Datum: the floor of the base's socket; heights in mm upward.

- Job: the fixed post on which a press's arm turns and slides.
- Socket: 40 mm bore, finished from 16 to 90; below 16 it is left as cast and narrows to 36.9 mm. An M12 bolt enters 16.5 mm through the floor.
- Arm's sleeve: 40 mm bore, 165 mm long, lower end at 98; it moves 8 down and 34 up.
- Height screw: M12 x 1.75 from above, tip at 216, moving with the arm. A nut on it comes down to 262.7.
- Lock screw: M8, radial, at 196, moving with the arm. Its tip reaches 18 mm from the axis and must end the rise.
- Load: 500 N·m of bending, 710 N·m if forced.
- Dry workshop; 10,000 a year.

Bending sets the section. A 39.94 mm solid bar has a modulus of 6,255 mm³, so 710 N·m gives 114 MPa, about half the yield of S235. The diameter leaves 0.06 mm of play in the 40 mm bores.

The length is 261 mm, which stays 1.7 mm below the nut at the lowest setting. The top is tapped 56 mm deep, as the screw enters 53 mm; at full rise 11 mm remain engaged.

The lowest 18 mm are turned down to 34 mm to clear the socket's unfinished end. The foot is tapped M12, 20 mm deep.

A 36 mm waist from 183 to 234 takes the lock screw's tip. Its upper shoulder ends the rise, and marks from the tip stay 2 mm below the sliding surface.

The bar is sawn, turned, centreless-ground for the sliding fit and zinc-plated.

CAD program (CadQuery, mm):

```python
"""Column."""

import cadquery as cq

BASE_Z = 6
SOCKET_TOP = 126
SOCKET_FLOOR = 36
COLUMN_D = 39.94
COLUMN_L = 261
SPIGOT_D = 34
SPIGOT_L = 18
LEAD_IN = 1.5
WAIST_D = 36  # the lock screw's tip runs in it and ends the rise of the arm
FOOT_THREAD, TOP_THREAD = (20, 26), (56, 62)  # in the column's ends: tapped, drilled
COLUMN_Z = BASE_Z + SOCKET_FLOOR
SLEEVE_Z = 140
LOCK_Z = 238
SPINDLE_D = 12
LOWER, RAISE = SLEEVE_Z - BASE_Z - SOCKET_TOP, 34  # the fall takes up the give of frame and pads, and the pads' wear; the sleeve ends it on the socket
TAP_DRILL = {4: 3.3, 5: 4.2, 6: 5, 8: 6.8, 12: 10.2}


def tapped(body, face, d, thread, drilled):
    """A blind tapped hole."""
    body = body.faces(face).workplane().hole(d, thread)
    return body.faces(face).workplane().hole(TAP_DRILL[d], drilled)


WAIST_FROM, WAIST_TO = LOCK_Z - COLUMN_Z - LOWER - 5, LOCK_Z - COLUMN_Z + RAISE + 4

r, waist = COLUMN_D / 2, WAIST_D / 2
column = (
    cq.Workplane("XZ")
    .polyline([
        (0, 0), (SPIGOT_D / 2, 0), (SPIGOT_D / 2, SPIGOT_L),
        (r - LEAD_IN, SPIGOT_L), (r, SPIGOT_L + LEAD_IN),
        (r, WAIST_FROM - LEAD_IN), (r - LEAD_IN, WAIST_FROM),
        (waist, WAIST_FROM), (waist, WAIST_TO), (r, WAIST_TO),
        (r, COLUMN_L - LEAD_IN), (r - LEAD_IN, COLUMN_L), (0, COLUMN_L),
    ])
    .close()
    .revolve(360, (0, 0, 0), (0, 1, 0))
)
column = tapped(column, "<Z", 12, *FOOT_THREAD)
column = tapped(column, ">Z", SPINDLE_D, *TOP_THREAD)

result = column
```
